Two of these hang a robot's rear switch panel from its top deck, so that the rear cover can come off without wires. Measure down from the deck's underside, and inward from the panel's boss faces.

- Deck: 3 mm aluminium with two 5 mm holes, 16 and 34 mm inward. Once the deck is on, its screws can only be turned from above and nobody reaches a nut.
- Panel: two 10 mm bosses in nylon, 52 and 157 mm down, with 2.7 mm pilot holes for 3.5 mm tapping screws driven from inside.
- A hand may strike the stop button with 150 N, inward, 67 mm down and midway between the two brackets.
- Indoor air with some disinfectant mist.

The yearly need is 300.

An angle does the job: a foot under the deck and an upright behind the bosses. I cut it from 3 mm S235, 28 wide, bend it once and zinc plate it against the mist.

The blow decides the thickness. Each bracket takes 75 N at 67 mm, about 4,900 N mm at the bend. The weakest section is the foot at its first nut hole, 22.6 x 3 mm: 4,900 / 34 mm³ = 145 MPa, against a yield of 235. In 2 mm sheet it would be 325.

The foot has two 5.4 mm holes for self-clinching M4 nuts, since no spanner gets under the deck. The upright has 4 mm holes for the tapping screws and ends 8 mm below the lower one. The bend's inner radius equals the thickness.

The model, in FreeCAD:

```python
"""Switch bracket. x points inward from the switch panel's bosses, and z = 0 is the underside of the top deck."""

import math
import FreeCAD as App
import Part
from FreeCAD import Vector

LEFT = Vector(1, 0, 0)
CLINCH_D = {3: 4.2, 4: 5.4}
HANGER_W = 28
HANGER_FOOT = (16, 34)
HANGER_Z = (465, 570)
TOP_Z = 622
BRACKET_T = 3


def folded(end_x, end_z, t, width):
    """Sheet of thickness t with its outer corner at x = z = 0, and a bend of inner radius t."""
    y = -width / 2
    r = 2 * t
    c = math.sqrt(0.5)
    outer = Part.Arc(Vector(r, y, 0), Vector(r - r * c, y, -r + r * c), Vector(0, y, -r))
    inner = Part.Arc(Vector(t, y, -r), Vector(r - t * c, y, -r + t * c), Vector(r, y, -t))
    edges = [
        Part.LineSegment(Vector(end_x, y, 0), Vector(r, y, 0)).toShape(),
        outer.toShape(),
        Part.LineSegment(Vector(0, y, -r), Vector(0, y, end_z)).toShape(),
        Part.LineSegment(Vector(0, y, end_z), Vector(t, y, end_z)).toShape(),
        Part.LineSegment(Vector(t, y, end_z), Vector(t, y, -r)).toShape(),
        inner.toShape(),
        Part.LineSegment(Vector(r, y, -t), Vector(end_x, y, -t)).toShape(),
        Part.LineSegment(Vector(end_x, y, -t), Vector(end_x, y, 0)).toShape(),
    ]
    return Part.Face(Part.Wire(edges)).extrude(Vector(0, width, 0))


part = folded(HANGER_FOOT[1] + 9, HANGER_Z[0] - TOP_Z - 8, BRACKET_T, HANGER_W)
holes = [Part.makeCylinder(CLINCH_D[4] / 2, 6, Vector(x, 0, -5)) for x in HANGER_FOOT]
for z in HANGER_Z:
    holes.append(Part.makeCylinder(4 / 2, 10, Vector(-5, 0, z - TOP_Z), LEFT))

result = part.cut(holes)
Part.show(result)
```
